- Needed: 2,000 a year, one in each serving robot.
- It holds the forward depth camera in the front of a shelf, aimed 12 degrees below level so that it sees the floor.
- Datum: the underside of the shelf's metal plate is height 0; y is measured from the robot's axis, front negative.
- The plate has clearance holes for M3 at x = ±22.5, y = -165, and ends at y = -173.
- A second camera, looking down, hangs from the same two screws. It is 80 × 20 × 20 mm, with a flat back, and the window under it has its upper face at -23.6.
- The forward camera is the same size, 55 g. Two M3 threads 45 apart lie in the middle of its bottom; that point belongs at y = -189.05, height -2.4.
- Dry; slight shaking as the robot drives.

Both cameras share the 45 mm pitch and sit close together, so one strip with a single bend can serve. It is clamped between the plate and the downward camera by the screws that hold that camera anyway, and needs no fixing of its own.

Whatever I put there lowers the downward camera. Between plate and window there are 23.6 mm for a 20 mm camera; 1.52 mm sheet leaves about 2 mm free. For 55 g that is stiff enough. It is 5052-H32, which bends well, laser cut and folded once.

The flat is 22.8 mm long and bends at y = -177.8, which is 2.8 ahead of the downward camera. From there a 19 mm tongue falls at 12 degrees, with its holes 11.5 from the bend, and the forward camera sits on top of it. A width of 64 mm leaves 7.8 beside each hole.

CAD program (FreeCAD, mm):

```python
"""Camera bracket. Clamped between the shelf's metal plate and the downward camera; its tongue tilts the front camera.
z is measured from the floor: the plate's underside, height 0 in the brief, lies at MID_Z = 751.39."""

import math
import FreeCAD as App
import Part
from FreeCAD import Vector

PLATE_T = 4.76
THICK_T = 6.35
THIN_T = 1.52
CLEAR = {3: 3.4, 4: 4.5, 5: 5.5, 6: 6.6, 8: 8.5}  # clearance holes by thread
MID_RIM = 803
TRAY_H = 23
DISH_T = 3
CELL_H = 14.5
SCALE_H = TRAY_H + DISH_T + PLATE_T + CELL_H  # from the top of the shelf's metal plate to the rim of the tray above it
MID_TOP = MID_RIM - SCALE_H
MID_Z = MID_TOP - THICK_T
CAMERA, CAMERA_PITCH, CAMERA_TILT, CAMERA_KNEE, DOWN_CAMERA_Y = (80, 20, 20), 45, 12, -177.8, -165


def sin(degrees):
    return math.sin(math.radians(degrees))


def cos(degrees):
    return math.cos(math.radians(degrees))


def strip(corners, thick, radius):
    """The section of a bent sheet: one face, here the upper one, runs through the corners, and the metal lies to their left."""
    points = [Vector(0, y, z) for y, z in corners]
    lefts = [Vector(0, a.z - b.z, b.y - a.y).normalize() for a, b in zip(points, points[1:])]
    sides = []
    for depth in (0, thick):
        side = []
        start = points[0] + lefts[0] * depth
        for p, a, b in zip(points[1:], lefts, lefts[1:]):
            # both faces bend about one centre, on the inner side of the fold
            c = radius + thick if a.cross(b).x > 0 else -radius
            centre = p + (a + b) * (c / (1 + a.dot(b)))
            first, middle, last = [centre + n * (depth - c) for n in (a, (a + b).normalize(), b)]
            side.append(Part.LineSegment(start, first).toShape())
            side.append(Part.Arc(first, middle, last).toShape())
            start = last
        side.append(Part.LineSegment(start, points[-1] + lefts[-1] * depth).toShape())
        sides.append(side)
    far_end = Part.LineSegment(points[-1], points[-1] + lefts[-1] * thick).toShape()
    near_end = Part.LineSegment(points[0] + lefts[0] * thick, points[0]).toShape()
    return Part.Face(Part.Wire([*sides[0], far_end, *reversed(sides[1]), near_end]))


CAMERA_WAY = Vector(0, -cos(CAMERA_TILT), -sin(CAMERA_TILT))
CAMERA_SHELF = App.Placement(Vector(0, CAMERA_KNEE, MID_Z) + CAMERA_WAY * (CAMERA[2] / 2 + 1.5), App.Rotation(Vector(1, 0, 0), CAMERA_TILT))
BRACKET_FOLD = ([(DOWN_CAMERA_Y + 10, MID_Z), (CAMERA_KNEE, MID_Z), (CAMERA_KNEE - 19 * cos(CAMERA_TILT), MID_Z - 19 * sin(CAMERA_TILT))], THIN_T, THIN_T)

section = strip(*BRACKET_FOLD)
section.translate(Vector(-32, 0, 0))
bracket = section.extrude(Vector(64, 0, 0))
for place in (App.Placement(Vector(0, DOWN_CAMERA_Y, MID_Z), App.Rotation()), CAMERA_SHELF):
    for x in (-CAMERA_PITCH / 2, CAMERA_PITCH / 2):
        hole = Part.makeCylinder(CLEAR[3] / 2, 4 * THIN_T, Vector(x, 0, -2 * THIN_T))
        bracket = bracket.cut(hole.transformed(place.toMatrix()))

result = bracket
Part.show(result)
```
